A plastic cap closes the motor end of each large joint on a robot arm. The seal between cap and housing has to keep out dust and splashes to IP54.

Requirements:
- The joint face is a plane tilted 24° from square to the joint's axis.
- Seen along the axis, the housing's painted rim runs from radius 55.2 to 58 mm, and the cap's rim from 55.5 to 59.6 mm. Over the housing's side port, where the face cuts the port's blend, the housing's rim swells to 59 mm.
- With its four screws home on their posts, the cap stands 1.35 mm off the rim, measured square to the face. The posts set this gap, not the seal.
- The cap is thin PC-ABS and must not be bowed by the seal.
- Dealers take the cap off for service; the seal must stay with it and go back in the same place.
- 12,000 a year.

A solid rubber seal would push hard on a thin cap held at only four points. Closed-cell EPDM foam gives way easily and still shuts out water. At 2 mm thick it is squeezed to 1.35 mm, about a third, which leaves room for the unevenness of a cast rim and a moulded cap.

The rim is round only as seen along the axis. On the tilted face it is an ellipse, longer by 1 / cos 24°. The gasket is therefore cut as an ellipse, 128.5 × 117.4 mm outside and 121.1 × 110.6 mm inside. It covers the housing's rim with 0.7 mm to spare outside, and the cap's edge still overhangs it. Only over the side port does the rim swell 0.3 mm past the gasket; 3 mm of foam still bears on it there.

Flat foam of one thickness needs nothing more than a steel-rule die. The sheet is self-adhesive on the cap's side, so the gasket comes away with the cap and parts cleanly from the housing.

The part in build123d (millimetres):

```python
"""Large gasket."""

import math
from build123d import *

def sin(degrees):
    return math.sin(math.radians(degrees))


def cos(degrees):
    return math.cos(math.radians(degrees))


def polar(r, degrees):
    return r * cos(degrees), r * sin(degrees)


def angles(count, first=None):
    """Evenly spaced angles; half a step off the x axis unless the first is given."""
    return [(180 / count if first is None else first) + 360 * k / count for k in range(count)]


class Sizes:
    def __init__(self, **sizes):
        self.__dict__.update(sizes)


ROOT = 0.4  # radius in a turned corner
GAP = 0.5  # between the two sides of a seam
SLIDE_RING = 0.5
FLAT_RING = 1
WEAR_RING = 1
RUBBER = Sizes(thick=2, stretch=0.8, squeeze=0.4)  # the flat ring as moulded: smaller in radius and wider than its seat
LARGE_SEAM = Sizes(name="Large", r=58, band=11, screw_z=5.2, socket_r=52.5, hollow_r=46, screw=(4, 10), head=(8.4, 2.7), sunk=0.1, count=10)
ELBOW_SEAM = Sizes(name="Elbow", r=46, band=7.8, screw_z=3.6, socket_r=41.5, hollow_r=36, screw=(3, 8), head=(5.5, 1.65), sunk=0.1, count=8)
SMALL_SEAM = Sizes(name="Small", r=38, band=7.8, screw_z=3.6, socket_r=33.5, hollow_r=28, screw=(3, 8), head=(5.5, 1.65), sunk=0.1, count=6)
for s in (LARGE_SEAM, ELBOW_SEAM, SMALL_SEAM):
    s.band_r = s.r - SLIDE_RING - FLAT_RING
    s.collar_r, s.pin_r = s.socket_r + 1.2, s.band_r - 0.5
    s.depth = s.band + 1
    s.ring_width = s.band + GAP - WEAR_RING + RUBBER.squeeze
    s.slide_width = s.band + GAP - WEAR_RING - ROOT - 0.3
WALL = 3
POSTS = angles(4)  # standoffs that hold end plate, board and cap
STANDOFF = 16
BOARD = 1.6
END_PLATE, END_FLANGE, END_LIP = 9, 3, 5
RETAINER = Sizes(thick=2, rim=4, nip=0.15, screws=angles(4), screw=(2, 10), well=4.3)
WAVE = Sizes(fitted=1.5, drawn=1.7, waves=3)  # wave washers
SNAP_LAND = 1.4
GASKET = 2
STAR = 1.5
CLUTCH = Sizes(face=8.2, lining=0.8, washer=0.8, flat=0.5, play=0.1)
STAR_Z = CLUTCH.face - CLUTCH.lining - STAR
CLUTCH.linings = (STAR_Z + STAR, STAR_Z - CLUTCH.lining)
CLUTCH.keyed = CLUTCH.linings[1] + 0.5
CLUTCH.spring_z = STAR_Z - CLUTCH.lining - CLUTCH.washer - WAVE.fitted
CLUTCH.washers = (CLUTCH.spring_z + WAVE.fitted, CLUTCH.spring_z - CLUTCH.washer)
PIN = Sizes(play=0.04, bore=3.5, head_r=4, head=STAR_Z - 0.6, head_thick=2, stem_r=1.25, top=11, pocket=8, spare=0.5, vent=1.5, travel=2.4)
RING_WIDTH = 4.5
FLATS = Sizes(key=-END_LIP - 0.5, land=1, hold=5, play=0.1)
TUBE_END = Sizes(head=1, pitch=0.5, thread=4.4, nut=16.5)  # the wire tube's head, and its thread with the output hub
LARGE = Sizes(
    name="Large", seam=LARGE_SEAM, r=58, blend=8, mouth=63.4, rim_z=35.5, slant=24,
    cap=[(0, 58, 38, 24), (1, 56.5, 46, 18), (2, 55, 54, 12), (3, 51.5, 61, 7.5), (3.5, 44, 65.5, 5.5), (4, 31, 67.5, 5), (4, 15, 68.3, 5)],
    cap_room=[(0, 55.5, 35, 24), (1, 54, 45, 18), (2, 52.5, 53, 12), (3, 49.3, 59.3, 7.5), (3.5, 43, 63, 5.5), (4, 31, 65, 5), (4, 15, 65.8, 5)],
    pillars=[(10, POSTS[1:3]), (STANDOFF, POSTS[::3])],
    gear_r=55, gear_len=34, race_len=23, brim_r=46, gear_pcr=51, gear_screw=(4, 30), count=12,  # size 25 hat gear
    spline_r=42.5, spline_len=10, spline_pcr=38.5, spline_screw=(4, 25), flex_r=32, flange=6,
    web=7, bearing=(25, 37, 7), inner_ring_r=14.4, stator_r=38, air_r=26.5, stack=22, turns=4, rotor_r=16,
    under_turns=1, over_turns=2, under_collar=1,  # room at the winding's ends, and between the shaft's collar and the front bearing
    shaft_bore=17.5, tube_r=7.5, tube_body_r=8, guide_r=10.5, post_r=44, star_r=27, output_ring_r=10, motor_ring_r=16.5,
    web_seal=(25, 40, 5), nose_seal=(22, 28, 4), tube_boss=6, bore_snap=Sizes(thick=1.5, wall=2.3, groove=0.5),
    flats=22, nut_r=13.8, preload=Sizes(bore=32, d=36.6, thick=0.5, free=2.7),  # 68 N on the rotor's bearings
    # The clutch's spring gives 119 N: with linings of friction 0.35 the brake slips at 157 N m, or 210 with the gear's losses.
    skirt_r=16, clutch=Sizes(bore=33, d=42, thick=0.5, free=2.9), hub_snap=Sizes(thick=1.5, wall=2.3, groove=0.4),
    # At full speed the brake ring strikes its pin with 0.24 J, 3.1 kN at most: 180 MPa in the bush's mouth, and 240 in its seat.
    bush=Sizes(bore_r=4, seat_r=6, r=7, top=PIN.head),
    eye_r=9.5, notch=18, dowel_r=33, fet_pitch=8, fet_row=27, sockets=[(0, -23), (29, 0), (0, 12)],  # on the board: wire tube, side port, motor
)
SMALL = Sizes(
    name="Small", seam=SMALL_SEAM, r=38, blend=7, mouth=46, rim_z=28, slant=17,
    cap=[(0, 38.3, 30.5, 17), (0.2, 37.6, 40, 11), (0.4, 36.7, 48, 6), (0.6, 34.5, 54, 3), (1, 29, 57, 2), (1, 20, 58, 2), (1, 10, 58.4, 2)],
    cap_room=[(0, 36.2, 28, 17), (0.2, 35.5, 39, 11), (0.4, 34.6, 47, 6), (0.6, 32.7, 52.5, 3), (1, 28, 55, 2), (1, 20, 55.9, 2), (1, 10, 56.3, 2)],
    pillars=[(STANDOFF, POSTS[1::2])],
    gear_r=35, gear_len=23.5, race_len=14, brim_r=28, gear_pcr=32, gear_screw=(3, 20), count=8,  # size 14 hat gear
    spline_r=25, spline_len=6, spline_pcr=22, spline_screw=(3, 16), flex_r=18, flange=4,
    web=6, bearing=(17, 26, 5), inner_ring_r=9.95, stator_r=25, air_r=15, stack=8, turns=3.5, rotor_r=11,
    under_turns=2, over_turns=1, under_collar=1.5,
    shaft_bore=11.5, tube_r=5, tube_body_r=5.4, guide_r=7.5, post_r=30, star_r=19, output_ring_r=7.5, motor_ring_r=14,
    web_seal=(17, 28, 5), nose_seal=(14, 20, 3), tube_boss=4.5, bore_snap=Sizes(thick=1, wall=1.75, groove=0.3),
    flats=15, nut_r=9.3, preload=Sizes(bore=22, d=25.6, thick=0.25, free=2.7),  # 20 N on the rotor's bearings
    # The clutch's spring gives 29 N: the brake slips at 27 N m, or 36 with the gear's losses.
    skirt_r=11, clutch=Sizes(bore=23, d=29, thick=0.25, free=2.9), hub_snap=Sizes(thick=1.2, wall=1.75, groove=0.3),
    # The brake ring strikes with 0.05 J, 1.4 kN at most: 520 MPa in the pin's shank, and 200 in the bush's seat.
    bush=Sizes(bore_r=2.5, seat_r=3.25, r=4.5, top=2.3),
    eye_r=7, notch=14, dowel_r=22, fet_pitch=4.8, fet_row=22, sockets=[(0, -22), (17, 0), (0, 16)],  # on the board: wire tube, side port, motor
)
for j in (LARGE, SMALL):
    j.gear_z = -j.mouth - GAP + j.flange  # output face of the gear
    j.seat_z = j.gear_z + j.gear_len  # where its brim lies on the web
    j.web_z = j.seat_z + j.web
    j.front_z = j.seat_z + 3  # front bearing, which floats in its bore on a wave washer
    j.snap_z = j.front_z - WAVE.fitted - j.bore_snap.thick  # the snap ring under that washer
    j.seal_z = j.snap_z - SNAP_LAND - j.web_seal[2]
    j.hub_z = j.front_z + j.bearing[2]
    j.stack_z = j.web_z + j.under_turns + j.turns
    j.deck_z = j.stack_z + j.stack + j.turns + j.over_turns + END_PLATE  # top of the end plate
    j.cup_z = j.deck_z - END_FLANGE
    j.rear_z = j.deck_z - END_LIP - j.bearing[2]  # rear bearing, which locates the rotor both ways
    j.boss = END_LIP + j.bearing[2] - RETAINER.nip  # depth of the end plate's boss
    j.board_z = j.deck_z + STANDOFF
    j.cap_posts = [turn for _, turns in j.pillars for turn in turns]
    j.cap_seats = [Rot(0, 0, turn) * Pos(j.post_r, 0, j.board_z + BOARD + length) for length, turns in j.pillars for turn in turns]  # where its bosses rest
    j.journal_r, j.bearing_r = j.bearing[0] / 2, j.bearing[1] / 2
    j.lip_r, j.retainer_r, j.retainer_pcr = j.bearing_r - 1.5, j.bearing_r + RETAINER.rim, j.bearing_r + RETAINER.rim / 2
    j.nose_r, j.tail_r, j.neck_r = j.journal_r - 1, j.journal_r - 0.5, j.tube_r + 1.5
    j.cam_len = j.spline_len + 3
    j.plate_r = j.post_r + 4
    j.cup_r = j.stator_r + WALL
    j.hold_z = j.gear_z + 1 + j.cam_len + FLATS.land
    j.clutch_r = j.clutch.d / 2
    j.pin_r = j.star_r + 2
    j.lead_r = j.stator_r - 2.5  # where the phase leads leave the winding
    j.tube_z = j.gear_z - j.flange - j.tube_boss - TUBE_END.head
    j.tube_seat_r = j.tube_body_r + 0.1
    # Two opposed heads read the output ring: a shift of board or ring adds at one what it takes at the other, and drops out of their mean.
    j.readers = [*[polar(j.output_ring_r + RING_WIDTH / 2, turn) for turn in (180, 0)], polar(j.motor_ring_r + RING_WIDTH / 2, 230)]


def gasket_radii(j):
    return j.r - WALL + 0.3, j.r + 0.7


j = LARGE

inner, outer = gasket_radii(j)
with BuildPart() as piece:
    with BuildSketch():
        Ellipse(outer / cos(j.slant), outer)
        Ellipse(inner / cos(j.slant), inner, mode=Mode.SUBTRACT)
    extrude(amount=GASKET)

result = piece.part
```
